At the centre of a slingshot, four flat arms meet on a hub that an M8 screw holds down on a plate at the top of a sliding stem. Measured up from the plate, the arms' roots occupy 10 to 34 mm, and each has two M5 holes, 20 mm apart across and 12 mm apart in height, at 16 and 28 mm; the arms' inner faces lie 16 mm from the stem's axis. A cord's knot sits on the plate 25 mm from the axis and needs the 10 mm of height below the arms. Each arm brings a bending moment of 27.5 N m in its own plane at full draw, and one hub a year is needed.

Four arms at right angles call for four flat faces, so the hub starts as 32 mm square bar of 6061, sawn to length. Below the arms it is turned down to a round foot, 20 mm across and 10 mm high. That leaves 15 mm from the foot to the middle of the cord, where the knot lies.

Each face has two M5 threads, 12 mm deep. They sit at different heights on opposite sides of the face, so holes from neighbouring faces pass 12 mm above or below each other and never meet. Their centres are 23.3 mm apart, so the arm's moment puts 27.5 / 0.0233 = 1.2 kN across each screw.

A 9 mm bore takes the M8 screw. For one hub a year a jig doesn't pay, so the thread holes are set out by the milling machine's dials, drilled there and tapped by hand.

The model, in build123d:

```python
"""Pusher cap. The hub of the four arms. Its round foot leaves room for the winch cord's knot on the draw plate, whose top is at z = 20."""

import math
from build123d import *

def tan(angle):
    return math.tan(math.radians(angle))


def sin(angle):
    return math.sin(math.radians(angle))


CHAMFER = 0.5
CLEAR = {3: 3.4, 4: 4.5, 5: 5.5, 6: 6.6, 8: 9}
PITCH = {3: 0.5, 4: 0.7, 5: 0.8, 6: 1, 8: 1.25}
SLING_Z = 20
CAP_W, CAP_Z, CAP_FOOT_D, CAP_THREAD, CAP_DRILLED = 32, (30, 54), 20, 12, 14
ARM_SCREWS = [(-10, 36), (10, 48)]


def outline(*corners, mode=Mode.ADD):
    """A polygon in the current sketch; a corner is (x, y), or (x, y, radius) if it is rounded."""
    points, stations = [Vector(c[0], c[1]) for c in corners], []
    for k, (corner, here) in enumerate(zip(corners, points)):
        back, on = (points[k - 1] - here).normalized(), (points[(k + 1) % len(points)] - here).normalized()
        if len(corner) > 2 and corner[2]:
            half = back.get_angle(on) / 2
            stations.append(
                (
                    here + back * (corner[2] / tan(half)), here + (back + on).normalized() * (corner[2] / sin(half) - corner[2]),
                    here + on * (corner[2] / tan(half))
                )
            )
        else:
            stations.append((here,))
    edges = [Edge.make_three_point_arc(*s) for s in stations if len(s) > 1]
    edges += [Edge.make_line(a[-1], b[0]) for a, b in zip(stations, stations[1:] + stations[:1]) if (a[-1] - b[0]).length > 1e-6]
    add(Face(Wire(edges)), mode=mode)


def turned(*corners, mode=Mode.ADD):
    """Revolves a half section of (radius, z) about z."""
    with BuildSketch(Plane.XZ) as section:
        outline(*corners)
    revolve(section.sketch, Axis.Z, mode=mode)


def outside(*steps):
    """The half section over steps (diameter, from z, to z), with both ends chamfered."""
    points = [(d / 2, z) for d, low, high in steps for z in (low, high)]
    (r0, z0), (r1, z1) = points[0], points[-1]
    return [(0, z0), (r0 - CHAMFER, z0), (r0, z0 + CHAMFER), *points[1:-1], (r1, z1 - CHAMFER), (r1 - CHAMFER, z1), (0, z1)]


def bore(diameter):
    Cylinder(diameter / 2, 2000, mode=Mode.SUBTRACT)


def cross_holes(diameter, panel, *points, depth=None):
    """Holes square to a plane, right through or so deep behind it."""
    with BuildSketch(panel) as circles:
        with Locations(*[tuple(p) for p in points]):
            Circle(diameter / 2)
    extrude(circles.sketch, amount=-(depth or 1000), both=not depth, mode=Mode.SUBTRACT)


def block(x, y, z, mode=Mode.ADD):
    """A box between the given pairs of coordinates."""
    with Locations((sum(x) / 2, sum(y) / 2, sum(z) / 2)):
        Box(abs(x[1] - x[0]), abs(y[1] - y[0]), abs(z[1] - z[0]), mode=mode)


with BuildPart() as cap:
    block((-CAP_W / 2, CAP_W / 2), (-CAP_W / 2, CAP_W / 2), CAP_Z)
    turned(*outside((CAP_FOOT_D, SLING_Z, CAP_Z[0] + 1)))
    bore(CLEAR[8])
    for turn in range(0, 360, 90):
        face = Plane(Rot(0, 0, turn) * Plane.XZ.offset(-CAP_W / 2).location)
        cross_holes(5, face.offset(CAP_THREAD), *ARM_SCREWS, depth=CAP_THREAD)  # tapped M5
        cross_holes(5 - PITCH[5], face.offset(CAP_DRILLED), *ARM_SCREWS, depth=CAP_DRILLED)

result = cap.part
```
